A motor-driven pinion turns a toothed sector above a cast arm. Between arm and sector a 9 mm slot stays open on each side, and fingers could reach the teeth. One guard closes each side; 3,000 a year.

Datum: the front one of two M3 holes in the arm's flat side; u rearward, v up.

- Second hole at u 56, v 0.
- The arm's top edge is at v 6, and its rear end at u 78.
- Pinion axis at u 37.5, tip radius 13.5, its middle 25 mm in from the arm's side; its teeth stand from v 15 to 23.
- The sector's underside sweeps over the guard at v 15, no further back than u 22.
- Over the pinion lies the fixed drive plate, its underside at v 24. Its skirt hangs 17 mm outside the arm's side, down to v 11, and is open below.
- A flag under the sector crosses the guard's plane between u −2 and 4, down to v 8.5.
- Leave no gap over 2 mm beside the pinion.
- Touch nothing that moves; visible from outside.

A flat plate on the arm's side closes the slot, so there is nothing to bend: 1.5 mm steel, laser cut, tumbled and powder coated.

It runs from u −8 to 72, well past the pinion on both sides, and under the sector it rises to v 14. That leaves 1 mm, too little for a finger, but the sector ends at u 22. Beside the pinion an edge at v 14 would stop 10 mm under the drive plate, where 2 mm is allowed, and a small finger put up inside the skirt could reach the teeth. So the top edge steps up to v 23 from u 23 to the rear end, 1 mm under the drive plate and 1 mm behind the sector's teeth. Past about 7° of pan the sector also swings off one guard and bares the mesh ahead of the pinion, so the sector's web must run on without teeth, at root radius, 25° further at each end. Between that web and the guard's step about 3.4 mm stays open, ahead of the pinion and too narrow for a finger. Behind, no guard helps: the arm's rear wall stops 18 mm under the drive plate, and a finger put up inside the skirt there still reaches the pinion, 27 mm ahead. A rib under the drive plate, as wide as the arm and down to v 7 over that wall, must close it. The drawing still lacks both the longer web and this rib. In front, the flag comes down to v 8.5, so there the top edge drops to v 7 and passes 1.5 mm beneath it. The edge climbs back to v 14 between u 12 and 16, still ahead of the pinion's teeth, which begin at u 24.

Below the holes the plate reaches 6 mm, enough material round the two 3.4 mm screw holes. The outline is flat and has no hand, so the same piece fits either side of the arm when turned over.

CAD program (build123d, mm):

```python
"""Pinion guard. x points rearward and y up; the front screw hole, the brief's datum, lies at x 50, y 0."""

import math
from build123d import *

CLEAR = {2.2: 2.5, 2.9: 3.2, 3: 3.4, 4: 4.5, 3.5: 4, 5: 5.5, 6: 6.6}  # clearance holes
CUT = Mode.SUBTRACT
# The top edge passes under the home flag, then under the sector, and behind the sector's teeth it steps up to the drive plate
PINION_GUARD, PINION_GUARD_T = [(42, -6, 4), (122, -6, 3), (122, 23, 2), (73, 23, 2), (73, 14, 1), (66, 14, 2), (62, 7, 2), (42, 7, 4)], 1.5  # corners (x, y, radius), and the thickness
PINION_GUARD_SCREWS = [(50, 0), (106, 0)]


def disc(d, *places):
    with BuildSketch() as sketch:
        with Locations(*(places or [(0, 0)])):
            Circle(d / 2)
    return sketch.sketch


def path(*points):
    """A closed outline of lines; a point (x, y, "arc") is the middle of an arc between its neighbours."""
    with BuildSketch() as sketch:
        with BuildLine():
            for before, point, after in zip(points[-1:] + points[:-1], points, points[1:] + points[:1]):
                if len(point) == 3:
                    ThreePointArc(before, point[:2], after)
                elif len(after) == 2 and math.dist(point, after) > 1e-6:
                    Line(point, after)
        make_face()
    return sketch.sketch


def rounded(corners, grow=0):
    """The points, for path(), of a polygon of corners (x, y, radius) whose edges are moved out by grow."""
    spots = [Vector(*c[:2]) for c in corners]
    sense = math.copysign(1, sum(a.cross(b).Z for a, b in zip(spots, spots[1:] + spots[:1])))
    points = []
    for k, corner in enumerate(corners):
        come, go = (spots[k] - spots[k - 1]).normalized(), (spots[(k + 1) % len(spots)] - spots[k]).normalized()
        out = Vector(come.Y + go.Y, -come.X - go.X) * (sense / (1 + come.dot(go)))
        tip, half = spots[k] + out * grow, math.acos(come.dot(go)) / 2
        if len(corner) < 3:
            points.append((tip.X, tip.Y))
            continue
        r = max(corner[2] + grow * math.copysign(1, sense * come.cross(go).Z), 0.5)
        a, b, c = tip - come * (r * math.tan(half)), tip + (go - come).normalized() * (r / math.cos(half) - r), tip + go * (r * math.tan(half))
        points += [(a.X, a.Y), (b.X, b.Y, "arc"), (c.X, c.Y)]
    return points


def outline(corners, grow=0):
    return path(*rounded(corners, grow))


def rise(sketch, z0, z1, taper=0, mode=Mode.ADD, on=Plane.XY, edge=0):
    """Extrudes a sketch from z0 to z1 over the plane 'on'. It narrows by taper degrees, and its far edge is rounded by edge."""
    solids = []
    for face in sketch.faces():
        with BuildPart() as feature:
            extrude(face, abs(z1 - z0), dir=(0, 0, 1))
            if taper:
                draft(feature.faces().sort_by(Axis.Z)[1:-1], Plane.XY, taper)
            if edge:
                fillet(feature.faces().sort_by(Axis.Z)[-1].outer_wire().edges(), edge)
        solid = feature.part.solid()
        solids.append(on.location * Pos(0, 0, z0) * (solid if z1 > z0 else solid.mirror(Plane.XY)))
    add(solids, mode=mode)


def bore(d, places, z0, z1, on=Plane.XY):
    rise(disc(d, *places), z0, z1, mode=CUT, on=on)


with BuildPart() as part:
    rise(outline(PINION_GUARD), 0, PINION_GUARD_T)
    bore(CLEAR[3], PINION_GUARD_SCREWS, 0, PINION_GUARD_T)

result = part.part
```
